- Holds the fixed half of a quick-release buckle on a thigh cuff.
- Buckle: a 3 mm round bar in an opening 39 mm wide, its axis 3 mm above the cuff's surface.
- Cuff: two M3 screws, 16 mm apart across the pull, 37 mm from the bar. A steel clamp plate, 14 mm along the pull and 26 mm across, lies on top under their heads.
- The buckle must be free to tilt with the leg.
- Pull toward the buckle: about 250 N at worst, when the cuff is levered off the thigh.
- Close to the skin, over trousers; sweat and washing.
- Eight are needed a year.

A buckle that tilts wants a soft hinge, so the tab is a piece of 38 mm nylon webbing, 1.5 mm thick. It fills the buckle's 39 mm opening with little side play.

The webbing goes round the bar and is sewn back on itself over a 12 mm flat lap. The lap ends short of the clamp plate, so the plate lies on a single, even layer.

Two 3.4 mm holes take the screws. Across them 38 - 6.8 = 31.2 mm of webbing remains, and 250 N gives 250 / (31.2 × 1.5) = 5.3 MPa. The plate's grip carries part of that before the holes do. Behind the screws the webbing runs on for 9 mm, 2 mm past the plate, so the cut end isn't under its edge.

Cut flat, the piece is about 75 mm long. The laser melts the nylon's edges, so they don't fray.

The model, in build123d:

```python
"""Buckle tab.

The origin is at the free end of the sewn lap, on its underside; x runs toward the buckle, z away from the cuff.
The bar's axis is at x = 21, z = 1.4, the screws are at x = -16, and the cuff's surface is at z = -1.6.
"""

import math
from collections import namedtuple
from build123d import *

SIDES = (1, -1)  # right, left
CLEAR = {2: 2.4, 2.2: 2.6, 2.9: 3.4, 3: 3.4, 4: 4.5, 5: 5.5, 6: 6.6}  # clearance holes by screw
WEBBING = 1.5
BUCKLE_BAR = 3
SHELL_T = 4
SHELL_Y, SHELL_FLAT, SHELL_R, SHELL_WRAP, SHELL_TAB = -80, 27, 50, 72, 48
THIGH_STRAP_W = 38
INNER_ANCHOR = 18
ANCHOR_SIZE = (14, 26)
ANCHOR_PITCH = 16
Fold = namedtuple("Fold", "x y heading angle radius")
Strip = namedtuple("Strip", "start folds last end")  # its place, its folds, the place of its last flat, and where that begins


def allowance(fold, thick):
    return math.radians(abs(fold.angle)) * (fold.radius + thick / 2)


def fold_frame(fold):
    return Pos(fold.x, fold.y) * Rot(0, 0, fold.heading)


def fold_axis(fold, thick):
    return thick + fold.radius if fold.angle > 0 else -fold.radius


def fold_move(fold, thick):
    """Carries what lies beyond a fold from the flat to its folded place."""
    at, axis = fold_frame(fold), fold_axis(fold, thick)
    return at * Pos(0, 0, axis) * Rot(0, -fold.angle, 0) * Pos(-allowance(fold, thick), 0, -axis) * at.inverse()


def band(faces, start, end):
    """What lies of the faces between two values of x."""
    window = Pos((start + end) / 2, 0) * Face.make_rect(end - start, 4000)
    return [piece for face in faces if (common := face.intersect(window)) for piece in common.faces() if piece.area > 1e-4]


def rolled(faces, fold, thick):
    """The part of a pattern that lies in a fold, rolled round the fold's axis, with its edges square to the sheet."""
    length, axis, way = allowance(fold, thick), fold_axis(fold, thick), math.copysign(1, fold.angle)
    zone = band(faces, 0, length)
    box = Compound(zone).bounding_box()
    square = abs(sum(face.area for face in zone) - length * box.size.Y) < 1e-3
    section = Face.make_rect(box.size.Y + (0 if square else 8), thick, Plane((0, box.center().Y, thick / 2), (0, 1, 0), (1, 0, 0)))
    sector = Solid.revolve(section, abs(fold.angle), Axis((0, 0, axis), (0, -way, 0)))
    if square:
        return [sector]
    middle = Pos(0, 0, axis) * Rot(0, -fold.angle / 2, 0)

    def spread(wire, depth):
        def point(p):
            return Vector(depth * math.tan((p.X - length / 2) / (fold.radius + thick / 2)), p.Y, -way * depth)

        edges = []
        for edge in wire.order_edges():
            count = 1 if edge.geom_type == GeomType.LINE and min(abs(v) for v in tuple(edge % 0)[:2]) < 1e-6 else 12
            points = [point(edge @ (k / count)) for k in range(count + 1)]
            edges.append(Edge.make_line(*points) if count == 1 else Edge.make_spline(points, parameters=list(range(count + 1))))
        return middle * Wire(edges)

    def wedge(wire):
        return Solid.make_loft([spread(wire, depth) for depth in (0.6 * fold.radius, fold.radius + thick + 1)], ruled=True)

    solids = []
    for face in band(faces, -0.05 * length, 1.05 * length):
        for solid in sector.intersect(wedge(face.outer_wire())).solids():
            solids += (solid.cut(*map(wedge, face.inner_wires())) if face.inner_wires() else solid).solids()
    return solids


def crease(at, onto, radius, thick):
    """The fold that leads a strip from the flat at 'at' into the plane of 'onto'."""
    plane = Plane(at.inverse() * onto)
    normal, way = plane.z_dir, Vector(plane.z_dir.X, plane.z_dir.Y).normalized()
    way = way if way.X > 0 else -way
    angle = -math.copysign(math.degrees(math.acos(normal.Z)), normal.dot(way))
    setback = (radius + thick * (angle > 0)) * math.tan(math.radians(abs(angle) / 2))
    return Fold((normal.dot(plane.origin) / normal.dot(way) - setback) / way.X, 0, math.degrees(math.atan2(way.Y, way.X)), angle, radius)


def strip(at, steps, thick=WEBBING, lead=()):
    """A strap along x. A step is (straight, angle, radius) or (place to land on, radius); the steps of lead end at 'at'."""
    folds, place, run, start = [], Location(), 0, at
    for count, step in enumerate([*lead, *steps], 1):
        fold = crease(start * place, *step, thick) if len(step) == 2 else Fold(run + step[0], 0, 0, step[1], step[2])
        folds.append(fold)
        place, run = place * fold_move(fold, thick), fold.x + allowance(fold, thick) / math.cos(math.radians(fold.heading))
        if count == len(lead):
            start = at * (place * Pos(run, 0)).inverse()
    return Strip(start, folds, start * place, run)


def sewn_eye(tail, bar, angle=20, radius=3, way=1):
    """Steps of a strap's end that goes round a bar and is sewn back on itself."""
    half = math.radians(angle / 2)
    return [(tail, way * angle, radius), (bar / 2 / math.tan(half) - (radius + WEBBING) * math.tan(half) - 0.3, -way * (180 + angle), bar / 2)]


def strap_flat(length, width, holes=(), start=0):
    with BuildSketch() as flat:
        with Locations(((start + length) / 2, 0)):
            Rectangle(length - start, width)
        if holes:
            with Locations(*holes):
                Circle(CLEAR[3] / 2, mode=Mode.SUBTRACT)
    return flat.sketch


def opposite(place):
    """The place of the left-hand copy of a piece that is symmetric about its own xz plane."""
    plane = Plane(place)
    return Plane(*(Vector(-v.X, v.Y, v.Z) for v in (plane.origin, plane.x_dir, plane.z_dir))).location


def spot(place, x=0, y=0, z=0):
    return (place * Pos(x, y, z)).position


def on_pattern(place, point):
    return tuple(spot(place.inverse(), *point))[:2]


SHELL = Plane.XZ.offset(-SHELL_Y).location
SHELL_FOLD = Fold(SHELL_FLAT, 0, 0, -SHELL_WRAP, SHELL_R)
TAB_FROM = SHELL_FLAT + allowance(SHELL_FOLD, SHELL_T)
OUTER_TAB = SHELL * fold_move(SHELL_FOLD, SHELL_T) * Pos(TAB_FROM, 0, SHELL_T)  # x along the tab, z out of it
INNER_TAB = opposite(OUTER_TAB)
TAB_BAR = Pos(SHELL_TAB + 7, 0, WEBBING + BUCKLE_BAR / 2)
BUCKLE_TAB = strip(INNER_TAB * TAB_BAR * Pos(0, 0, -BUCKLE_BAR / 2) * Rot(0, 180, 0), [], lead=sewn_eye(12, BUCKLE_BAR))


def screw_pair(x=0, y=0):
    return [(x, y + way * ANCHOR_PITCH / 2) for way in SIDES]


def buckle_tab_flat():
    at = on_pattern(BUCKLE_TAB.last, spot(INNER_TAB, INNER_ANCHOR))[0]
    return strap_flat(at + ANCHOR_SIZE[0] / 2 + 2, THIGH_STRAP_W, screw_pair(at))


pattern = buckle_tab_flat()
chains = [BUCKLE_TAB.folds]
thick = WEBBING

faces, solids = pattern.faces(), []
for chain in chains:
    place, rest = Location(), faces
    for fold in chain:
        frame = fold_frame(fold)
        local = [frame.inverse() * face for face in rest]
        before = [frame * face for face in band(local, -2000, 0)]
        if fold is chain[0]:
            faces = before
        else:
            solids += [place * Solid.extrude(face, (0, 0, thick)) for face in before]
        solids += [place * frame * solid for solid in rolled(local, fold, thick)]
        rest = [frame * face for face in band(local, allowance(fold, thick), 2000)]
        place = place * fold_move(fold, thick)
    solids += [place * Solid.extrude(face, (0, 0, thick)) for face in rest]
with BuildPart() as piece:
    add(solids + [Solid.extrude(face, (0, 0, thick)) for face in faces])

result = piece.part
```
